- Holds the pivot of a hand lever above the lid of a vegetable cutter, and guides a safety plunger.
- Datum: pivot axis; heights in mm.
- Lid top at −66, flat to 23 behind the axis, where its rear bend starts (4 outside radius), with a 40.15 × 18.15 opening, corners 4, in 2 mm sheet. Two M6 × 16 screws come up from below, 14 in front of and behind the axis, through a 3 mm plate under the lid.
- Pivot: two flanged bushes, 12 outside, 6 deep in the post, flanges 18 × 1. The fork's cheek bears on one flange, the pivot pin's collar on the other; the collar's flat face is 15.15 across.
- The lever's fork turns 120° round the post: 26.5 between cheeks, 21.5 radius inside. At 120° it stops against the post's flat rear face, 20 behind the axis.
- A cam, 6 thick and 21.5 in radius, turns with the lever in the middle plane.
- It pushes a 6 mm plunger down the centre line. A 9 mm spring and an 11 mm clip sit round the plunger below −47.3.
- Loads: 125 N upward at the pivot; 1.4 kN squeezing the bush flanges together.
- Wet kitchen; visible. 1,500 yearly.

The post is a small, visible block with a flared foot, so it is cast in A356 aluminium, machined and polished.

It is 40 mm deep and 24 mm wide. With the two 1 mm flanges that makes 26 mm, inside the fork's 26.5. The top is rounded to 20 mm about the pivot, 1.5 mm clear of the fork.

A 7 mm slot lets the cam turn in the middle and leaves an 8.5 mm wall on each side for the bushes. Under the fork's cheek the squeeze spreads over the whole flange at about 1,400/141 = 10 MPa. Under the pin's collar only the ring from 12 to 15.15 mm carries it, at about 1,400/67 = 21 MPa, which A356 still bears easily.

Under the slot a 6.3 mm hole guides the plunger. It opens to 12 mm below for spring and clip, and the step stops the clip.

The foot flares by 6 mm at the front and sides. At the rear, the full flare would hang nearly 3 mm over the lid's rear bend and leave a gap of up to 1.2 mm, which holds water and dirt. So the foot is cut off upright there, 23 mm behind the axis, and lies wholly on the lid's flat top. A 1.5 mm tenon fits the lid's opening and locates the post, so the two M6 screws only hold it down. Their holes are blind.

CAD program (CadQuery, mm):

```python
"""Post."""

from math import cos, radians, tan
import cadquery as cq

SIDES = (-1, 1)
TIGHT = 0.02
TAP_DEPTH = 16
LID_T = 2
POST_H = 66
POST_L = 40
POST_W = 24
POST_FLARE = 6
FOOT_REAR = 23  # the lid's rear bend starts here
POST_SCREWS = (-14, 14)
TENON = (40, 18, 4)
TENON_H = 1.5
PLUNGER_D = 6
PLUNGER_SPRING = 20
PLUNGER_BORE = 12
E_CLIP_T = 0.7
CAM_R = 21.5
CAM_SLOT = 7
BUSH_D = 12
PLUNGER_CLIP = PLUNGER_SPRING - POST_H - LID_T


def tapped(d, core, depth):
    """A blind thread along +z, drilled three pitches deeper."""
    drilled = depth + 3 * (d - core)
    return (
        cq.Workplane("XZ")
        .polyline([
            (0, 0),
            (d / 2, 0),
            (d / 2, depth),
            (core / 2, depth),
            (core / 2, drilled),
            (0, drilled + core / 2 / tan(radians(59))),
        ])
        .close()
        .revolve(360, (0, 0), (0, 1))
    )


def flared(plane, size, top):
    """Outline of the post from one top corner, round the foot, to the other."""
    toe = 3 - POST_H
    edge = size / 2 + POST_FLARE
    mid = POST_FLARE * (1 - cos(radians(45)))
    right, left = [
        (side * (size / 2 + mid), toe + mid) for side in (1, -1)
    ]
    return (
        cq.Workplane(plane)
        .moveTo(size / 2, top)
        .lineTo(size / 2, toe + POST_FLARE)
        .threePointArc(right, (edge, toe))
        .lineTo(edge, -POST_H)
        .lineTo(-edge, -POST_H)
        .lineTo(-edge, toe)
        .threePointArc(left, (-size / 2, toe + POST_FLARE))
        .lineTo(-size / 2, top)
    )


def post_casting():
    """About the pivot, standing on z = -POST_H."""
    front = (
        flared("XZ", POST_L, 0)
        .threePointArc((0, POST_L / 2), (POST_L / 2, 0))
        .close()
        .extrude(POST_L, both=True)
    )
    side = flared("YZ", POST_W, POST_H).close().extrude(POST_L, both=True)
    # keeps the foot off the lid's rear bend
    overhang = cq.Workplane("XY", origin=(FOOT_REAR, 0, -POST_H)).box(
        POST_FLARE, 2 * POST_L, 4 * POST_FLARE, centered=(False, True, True)
    )
    return front.intersect(side).cut(overhang)


foot = -POST_H - TENON_H

# tenon in the lid
tenon = (
    cq.Workplane("XY", origin=(0, 0, foot))
    .rect(TENON[0], TENON[1])
    .extrude(TENON_H)
    .edges("|Z")
    .fillet(TENON[2])
)
bush = cq.Workplane("XZ").circle((BUSH_D - TIGHT) / 2).extrude(POST_W, both=True)
post = post_casting().union(tenon).cut(bush)

for x in POST_SCREWS:
    post = post.cut(tapped(6, 5, TAP_DEPTH).translate((x, 0, foot)))

# room for the interlock's cam and plunger
cam = cq.Workplane("XY", origin=(0, 0, -CAM_R - 1))
post = (
    post
    .cut(cam.box(2 * POST_L, CAM_SLOT, POST_H, centered=(True, True, False)))
    .cut(cam.circle(PLUNGER_D / 2 + 0.15).extrude(-POST_H))
    .cut(
        cq.Workplane("XY", origin=(0, 0, PLUNGER_CLIP + E_CLIP_T))
        .circle(PLUNGER_BORE / 2)
        .extrude(-POST_H)
    )
)

result = post
```
